The plate at the heart of a small robot gripper. A servo hangs below it, and two geared cranks and their guide links move above and below it. Datum: midway between the crank axes; y forward, x to the right as seen from the front.

- Crank axes at x ±15, y 0. The gears are module 1.5 with 0.15 mm backlash and a 20 degree pressure angle, and must never bind.
- The left crank sits on the servo's horn, whose 9 mm hub passes through the plate. The right crank turns on an M3 screw, in a bore of 3.07 mm.
- Guide link pivots: M3 at x ±5.3, y 20.
- Servo standoffs: M3 at x -50 and -0.5, y ±5.
- Wrist: two M3 screws at x ±5.3, y -17.5. The wrist's upright face stands at y -25.
- Load: 100 g held 79 mm ahead of the crank axes, plus 135 g for the gripper itself, centred about 7 mm ahead of them.

1,000 a year.

What matters most here is the distance between the gear axes. Taking up 0.15 mm of backlash needs a centre error of 0.15 / (2 tan 20°) = 0.21 mm. The servo's ear holes are too loose to hold that, so the horn's hub runs in a 9.1 mm hole in the plate. That hole is reamed in one jig with the 3.07 mm pivots. An M3 screw may measure only 2.87 mm over its thread, which would make the play there 0.05 + 0.1 + 0.1 = 0.25 mm and let the gears bind. The right crank's screw must therefore be gauged, and measure at least 2.94 mm: the play then adds up to no more than 0.05 + 0.065 + 0.065 = 0.18 mm. The left crank's screws are not gauged, and their 3.2 mm holes allow another (3.2 - 2.87) / 2 = 0.165 mm, which would use up the backlash, so that crank must be centred on the horn before its screws are tightened.

The plate is laser-cut from 2.5 mm 5052 aluminium, tumbled and anodised. Its outline follows its screws: a 14 mm radius round the horn, an arm to the left for the servo, a nose for the link pivots and a 22 mm wide root for the wrist.

At the root screws the load makes about 130 N mm, or 8 MPa across the drilled section. A 16 x 9 mm window, a 7 mm hole and one spare 3.4 mm hole complete it.

CAD program (build123d, mm):

```python
"""Gripper plate, its underside on z = 0. Here y points back to the wrist, opposite to the brief's y; x is the same."""

from build123d import *

M3_FREE = 3.4
M3_PIVOT = 3.07  # reamed: near shut, the links magnify a pivot's play five times at the pad
SERVO_L = 40.4
SERVO_AXIS = 10
SERVO_MID = SERVO_L / 2 - SERVO_AXIS
EAR_PITCH = 49.5
EAR_ROW = 10
EAR_SPOTS = [(SERVO_MID + i * EAR_PITCH / 2, j * EAR_ROW / 2) for i in (-1, 1) for j in (-1, 1)]
HUB_D = 9
CORNER_R = 2
GRIP_T = 2.5
MODULE = 1.5
TEETH = 20
GEAR_X = MODULE * TEETH / 2
ACCESS_HOLE = 7
LINK_X = 5.3
LINK_Y = 20
PLATE_NOSE, NOSE_FROM, NOSE_W, NOSE_HOLE_Y, FRAME_FROM, FRAME_END, FRAME_W = 24.5, 17, 18.6, 13, 18, 54, 18
WINDOW_X, WINDOW_L, WINDOW_W, WINDOW_R = 38, 16, 9, 1
IDLER_BOSS_X, IDLER_BOSS_W, HORN_RING_R = 21, 10, 14
HORN_HOLE = HUB_D + 0.1
PLATE_ROOT, PLATE_ROOT_W, ROOT_SCREW_X, ROOT_SCREW_Y, ROOT_HOLE_Y = 23, 22, 5.3, 17.5, 12

nose, root, frame = NOSE_W / 2, PLATE_ROOT_W / 2, FRAME_W / 2
with BuildPart() as plate:
    with BuildSketch() as outline:
        Polygon((-nose, -PLATE_NOSE), (nose, -PLATE_NOSE), (nose, -NOSE_FROM), (IDLER_BOSS_X, -IDLER_BOSS_W / 2), (IDLER_BOSS_X, IDLER_BOSS_W / 2),
                (root, ROOT_SCREW_Y), (root, PLATE_ROOT), (-root, PLATE_ROOT), (-root, ROOT_SCREW_Y),
                (-FRAME_FROM, frame), (-FRAME_END, frame), (-FRAME_END, -frame), (-FRAME_FROM, -frame), (-nose, -NOSE_FROM), align=None)
        fillet(outline.vertices(), CORNER_R)
        with Locations((-WINDOW_X, 0)):
            RectangleRounded(WINDOW_L, WINDOW_W, WINDOW_R, mode=Mode.SUBTRACT)
        with Locations((-GEAR_X, 0)):
            Circle(HORN_RING_R)
            Circle(HORN_HOLE / 2, mode=Mode.SUBTRACT)
        with Locations((0, -NOSE_HOLE_Y)):
            Circle(ACCESS_HOLE / 2, mode=Mode.SUBTRACT)
        with Locations((GEAR_X, 0), (-LINK_X, -LINK_Y), (LINK_X, -LINK_Y)):
            Circle(M3_PIVOT / 2, mode=Mode.SUBTRACT)
        with Locations(*[(-GEAR_X - x, y) for x, y in EAR_SPOTS], (-ROOT_SCREW_X, ROOT_SCREW_Y), (ROOT_SCREW_X, ROOT_SCREW_Y), (0, ROOT_HOLE_Y)):
            Circle(M3_FREE / 2, mode=Mode.SUBTRACT)
    extrude(amount=GRIP_T)

result = plate.part
```
